On top of a cylinder block lie 96 O-rings, 8 x 12 at 9 mm pitch, in open glands 6.6 mm across and 1.6 mm deep; this part closes them. Squeezed in place, each ring is 1.68 mm wide and grips a 4 mm piston. When the pistons start upward after a rest, they drag the rings up with 520 N in all. From the middle of the field, in mm, the block has M3 threads at x = ±18 and ±54, y = ±40. Springs 8 across pass at (±61, ±28) and 8 mm guide posts at (±61, 0). When tips are ejected, the 9 mm washers on top of the springs sink into this part. At the bottom of the stroke a flat retainer plate comes to rest on this part. The rings must not shift in their glands, since that would falsify the dose. 300 a year.

A ring that moves up and down with its piston spoils small volumes, so stiffness sets the thickness. Each ring is 0.08 mm wider than its gland is deep, and the plate holds it pressed. Between the screw rows, 80 mm apart, 520 N bows a 5 mm plate by 5FL³/384EI = 0.054 mm, counting only the metal between the holes. That is less than 0.08 mm. A 3 mm plate would bow 0.25 mm and let the middle rings move.

The piston holes are 4.3 mm: clear of the piston by 0.15 mm all round, yet covering 1.15 mm of each gland's width. Springs and posts pass through 9.5 mm holes, which clear the springs' washers by 0.25 mm all round.

The eight M3 screws are countersunk, because the retainer lands on this face. The part is a plain 140 x 90 mm plate of aluminium 6061, milled, drilled and anodised.

The model, in build123d:

```python
"""Seal plate."""

from build123d import *

def grid(us, vs):
    return [(u, v) for u in us for v in vs]


def pair(a, middle=0):
    return middle - a, middle + a


def row(count, pitch, middle=0):
    return [middle + (k - (count - 1) / 2) * pitch for k in range(count)]


WELLS = [(x, y) for y in row(8, -9) for x in row(12, 9)]  # ANSI/SLAS 4, 96 wells from A1 to H12
CLEAR = {3: 3.4, 4: 4.5, 5: 5.5, 6: 6.6}
SUNK_HEAD = 2.24  # ISO 10642, in diameters
BLOCK_W = 90
PISTON_WAY = 4.3
PLATE_L = 140
SEAL_PLATE_T = 5
PLATE_SCREWS = grid(row(4, 36), pair(40))
POSTS = grid(pair(61), [0])
RODS = grid(pair(61), pair(28))
SPRING_ROOM = 9.5
UP = (Align.CENTER, Align.CENTER, Align.MIN)
DOWN = (Align.CENTER, Align.CENTER, Align.MAX)


def on(way, level, points):
    """Places on a face that looks along way, at that level; points hold the two other coordinates."""
    k = "XYZ".index(way[1])
    normal = [float(way[0] + "1") * (n == k) for n in range(3)]
    return [Plane((*p[:k], level, *p[k:]), z_dir=normal).location for p in points]


def drill(places, d, depth):
    with Locations(*places):
        Cylinder(d / 2, depth, align=DOWN, mode=Mode.SUBTRACT)


def countersink(places, m, depth):
    with Locations(*places):
        CounterSinkHole(CLEAR[m] / 2, SUNK_HEAD * m / 2, depth, 90)


with BuildPart() as plate:
    Box(PLATE_L, BLOCK_W, SEAL_PLATE_T, align=UP)
    drill(on("+Z", SEAL_PLATE_T, WELLS), PISTON_WAY, SEAL_PLATE_T)
    drill(on("+Z", SEAL_PLATE_T, RODS + POSTS), SPRING_ROOM, SEAL_PLATE_T)
    countersink(on("+Z", SEAL_PLATE_T, PLATE_SCREWS), 3, SEAL_PLATE_T)

result = plate.part
```
